A round floor robot is carried by a half-ring handle that folds flush into a groove in its top. Datum: the pivot axis (x), midway between the handle's ends; z is up and the folded handle lies toward -y.

- Groove: half ring on 64.5 mm radius, 16 mm wide at the top, narrowing 1 degree a side. Top face at z = +3, floor at -3.
- Round each end the floor drops to -7.5 as far as y = -5, and rises to -3 by y = -20.
- Pivots: at x = ±64.5, two eyes of 3.2 mm bore face each other on the axis. Their cheeks stand 7.05 mm either side of the end's centre and spring aside along x only. Each eye closes over the pivot between 8.25 and 9.45 mm from that centre.
- The handle goes in from above, standing upright.
- It carries 25 N upright, swings about 120 degrees, and stays up when left.
- 100,000 a year, for indoor use.

The load is light, so a moulded ABS channel does it. The ring is 13.5 mm wide and 6 mm thick, which fills the groove's depth. Its top is 1.8 mm thick with 1.3 mm rims. If the ends could spread freely, the bending at the top would be 12.5 N x 64.5 mm = 806 N mm. Over a section modulus of about 115 mm³ that is 7 MPa. A centre rib and six slanting ribs a side tie the rims together.

Each end has two 3 mm pins that reach 9.45 mm from its centre, the full depth of the eyes. Ramps on the tips, underneath when the handle stands up, spread the cheeks on the way in. Collars of 4.6 mm reach 7.25 mm, so they push each cheek 0.2 mm aside, and that friction holds the handle up.

The mould parts through the pivot axis. The sides draft both ways from there, and the pins need no slides.

CAD program (CadQuery, mm):

```python
"""Handle. Lies flat toward -y, with its pivots on the x axis."""

from math import atan2, cos, degrees, dist, radians, sin, tan
import cadquery as cq

INNER_WALL = 1.8
DRAFT = 1
HANDLE_R = 64.5
HANDLE_W = 13.5
HANDLE_T = 6
HANDLE_RIM, HANDLE_RIB, HANDLE_RIB_STEP = 1.3, 1.1, 15
PIVOT_D, PIVOT_L, PIVOT_ROOT_D, PIVOT_ROOT = 3, 2.7, 4.6, 0.5
HOOD_T = 1.2
POCKET_R = 0.5  # corner radius of the pockets at their mouth


def polar(r, angle, about=(0, 0)):
    return about[0] + r * cos(radians(angle)), about[1] + r * sin(radians(angle))


def half_ring(width, height):
    """Half a ring with round ends, from z = 0 up; it narrows by the draft on the way."""
    w, top = width / 2, width / 2 - height * tan(radians(DRAFT))
    ring = (
        cq.Workplane("XZ")
        .polyline([(-HANDLE_R - w, 0), (-HANDLE_R + w, 0), (-HANDLE_R + top, height), (-HANDLE_R - top, height)])
        .close()
        .revolve(180, (0, 0), (0, 1))
    )
    for x in (HANDLE_R, -HANDLE_R):
        end = cq.Solid.makeCone(w, top, height, cq.Vector(x, 0, 0), cq.Vector(0, 0, 1), 180)
        ring = ring.union(cq.Workplane(obj=end))
    return ring


# pocket outlines, drawn smaller by the corner radius and with sharp corners
r_in, r_out = HANDLE_R - HANDLE_W / 2 + HANDLE_RIM, HANDLE_R + HANDLE_W / 2 - HANDLE_RIM
a, b = r_in + POCKET_R, r_out - POCKET_R
cap = (b - a) / 2
rib = HANDLE_RIB + 2 * POCKET_R
floor = -HANDLE_T / 2
cores = (
    cq.Workplane("XY", origin=(0, 0, floor))
    .moveTo(-b, 0)
    .threePointArc((0, -b), (b, 0))
    .threePointArc((HANDLE_R, cap), (a, 0))
    .threePointArc((0, -a), (-a, 0))
    .threePointArc((-HANDLE_R, cap), (-b, 0))
    .close()
    .extrude(-1)
    .cut(cq.Workplane("XY", origin=(0, 0, floor)).box(rib, 4 * HANDLE_R, 4))
)
for side in (1, -1):
    for k in range(90 // HANDLE_RIB_STEP):
        p0, p1 = [polar((r_in, r_out)[n % 2], -90 + side * (n * HANDLE_RIB_STEP + past)) for n, past in ((k, 2), (k + 1, 0.8))]
        cores = cores.cut(
            cq.Workplane("XY", origin=((p0[0] + p1[0]) / 2, (p0[1] + p1[1]) / 2, floor))
            .transformed(rotate=(0, 0, degrees(atan2(p1[1] - p0[1], p1[0] - p0[0]))))
            .slot2D(dist(p0, p1) * 1.1 + rib, rib)
            .extrude(2, both=True)
        )

root, reach, r = HANDLE_W / 2 + PIVOT_ROOT, HANDLE_W / 2 + PIVOT_L, PIVOT_D / 2
pins = (
    cq.Workplane("YZ")
    .circle(PIVOT_ROOT_D / 2)
    .extrude(root, both=True)
    .faces("<X or >X")
    .edges()
    .chamfer(0.2)
    .union(cq.Workplane("YZ").circle(r).extrude(reach, both=True))
)
for s in (1, -1):  # ramps, underneath when the handle is up, spread the cheeks on the way in
    pins = pins.cut(
        cq.Workplane("XY")
        .polyline([(s * reach, -0.2), (s * reach, r + 0.1), (s * (reach - HOOD_T - 0.1), r + 0.1)])
        .close()
        .extrude(r, both=True)
    )

half = half_ring(HANDLE_W, HANDLE_T / 2)
handle = half.faces(">Z").edges().fillet(0.8).union(half.mirror("XY"))
for x in (HANDLE_R, -HANDLE_R):
    handle = handle.union(pins.translate((x, 0, 0)))

depth = HANDLE_T - INNER_WALL
for core in cores.faces(">Z").wires().vals():
    mouth = core.offset2D(POCKET_R, "arc")[0]
    end = core.offset2D(POCKET_R - depth * tan(radians(DRAFT)), "arc")[0].translate(cq.Vector(0, 0, depth))
    handle = handle.cut(cq.Workplane(obj=cq.Solid.makeLoft([mouth, end], True)))

result = handle
```
